Belt tension in a camera's pan drive is set by moving the motor, and this part carries that motor and is then clamped to the chassis. From the motor's axis (x right, y away from the driven pulley, mm), the motor has a 6.5 mm pilot, 1.5 high, and M2 threads at x ±5.5; a 0.8 mm pad lies between, and its 6 mm screws may enter 4.5 mm. Two M2 chassis screws stand at (10.35, -5) and (10.35, 2), the chassis has a straight edge along y at x 12.85, from y -8.3 to y -3.3, and there is room to x -9, y -8.3 and y 8.5, but only to y 5.8 where x exceeds 8.2. It must slide at least 0.4 mm each way along y and hold 15 N of belt pull in salt air; 10,000 a year.

A flat plate does the whole job, and at this volume it comes off a progressive die. Stainless 304 needs no plating on its cut edges in salt air.

Sheet of 1.2 mm leaves the 6 mm screws 4 mm of thread in the motor, short of the 4.5 mm limit. The pilot passes the pad and still enters the plate by 0.7 mm, so a 6.6 mm hole locates the motor and the screws only clamp.

The chassis screws pass through slots 2.2 mm wide and 3 mm long, which give 0.5 mm of travel each way. The plate's right side runs 0.1 mm from the chassis edge. With 0.1 mm of play beside each screw, the plate can still turn by about 1.5° while the belt is pulled tight, but it lies flat on the chassis, which keeps the motor's shaft parallel to the driven pulley's. One rear corner steps back to y 5.1, which keeps it clear with the plate slid fully back.

CAD program (FreeCAD, mm):

```python
"""Motor plate. x and y run as in the brief, but from the camera's pan axis: the motor's axis is at (-27.95, 18.8). The motor sits on the upper face, z = 1.2."""

import math
import FreeCAD as App
import Part
from FreeCAD import Vector

PAN_MODULE = 0.5
PAN_HELIX = 15
PAN_TEETH = 96
PINION_TEETH = 12
PAN_CENTRES = PAN_MODULE * (PAN_TEETH + PINION_TEETH) / 2 / math.cos(math.radians(PAN_HELIX))
MOTOR_PILOT = (6.5, 1.5)
MOTOR_HOLES = 11
PAN_MOTOR_Y = 18.8
MOTOR_PLATE, MOTOR_PLATE_T, BELT_SET = ((-36.3, -15.2), (11, 25.6)), 1.2, 0.4  # pulled back with 15 N to tension the belt, then clamped; it slides this far each way
PLATE_SCREWS = [(-17.6, 13.8), (-17.6, 20.8)]
PLATE_STEP = (-20.2, 23.9)
PAN_MOTOR_AT = (-PAN_CENTRES, PAN_MOTOR_Y)


def oblong(u, v):
    """The corners of a rectangle from u[0] to u[1] and from v[0] to v[1]."""
    return [(u[0], v[0]), (u[1], v[0]), (u[1], v[1]), (u[0], v[1])]


def about(middle, width):
    return middle - width / 2, middle + width / 2


def slot_face(middle, width, length):
    """A slot along y with round ends."""
    x, y = middle
    r = width / 2
    low, high = about(y, length - width)
    return Part.Face(Part.Wire([
        Part.LineSegment(Vector(x + r, low, 0), Vector(x + r, high, 0)).toShape(),
        Part.Arc(Vector(x + r, high, 0), Vector(x, high + r, 0), Vector(x - r, high, 0)).toShape(),
        Part.LineSegment(Vector(x - r, high, 0), Vector(x - r, low, 0)).toShape(),
        Part.Arc(Vector(x - r, low, 0), Vector(x, low - r, 0), Vector(x + r, low, 0)).toShape(),
    ]))


PAN_MOTOR_SCREWS = [(x, PAN_MOTOR_Y) for x in about(PAN_MOTOR_AT[0], MOTOR_HOLES)]
PLATE_OUTLINE = oblong(*MOTOR_PLATE)
PLATE_OUTLINE[2:3] = [(MOTOR_PLATE[0][1], PLATE_STEP[1]), PLATE_STEP, (PLATE_STEP[0] - 1.7, MOTOR_PLATE[1][1])]  # steps back at the right rear, where there is less room
PLATE_HOLES = [(MOTOR_PILOT[0] + 0.1, PAN_MOTOR_AT)] + [(2.2, spot) for spot in PAN_MOTOR_SCREWS]
PLATE_SLOTS = [slot_face(spot, 2.2, 2.2 + 2 * BELT_SET) for spot in PLATE_SCREWS]


def make_motor_plate():
    points = [Vector(x, y, 0) for x, y in PLATE_OUTLINE]
    plate = Part.Face(Part.makePolygon(points + points[:1])).extrude(Vector(0, 0, MOTOR_PLATE_T))
    upright = [e for e in plate.Edges if e.BoundBox.ZLength > MOTOR_PLATE_T / 2]
    plate = plate.makeFillet(1.5, upright)
    for d, (x, y) in PLATE_HOLES:
        plate = plate.cut(Part.makeCylinder(d / 2, MOTOR_PLATE_T + 2, Vector(x, y, -1)))
    for slot in PLATE_SLOTS:
        plate = plate.cut(slot.translated(Vector(0, 0, -1)).extrude(Vector(0, 0, MOTOR_PLATE_T + 2)))
    return plate


result = make_motor_plate()
Part.show(result)
```
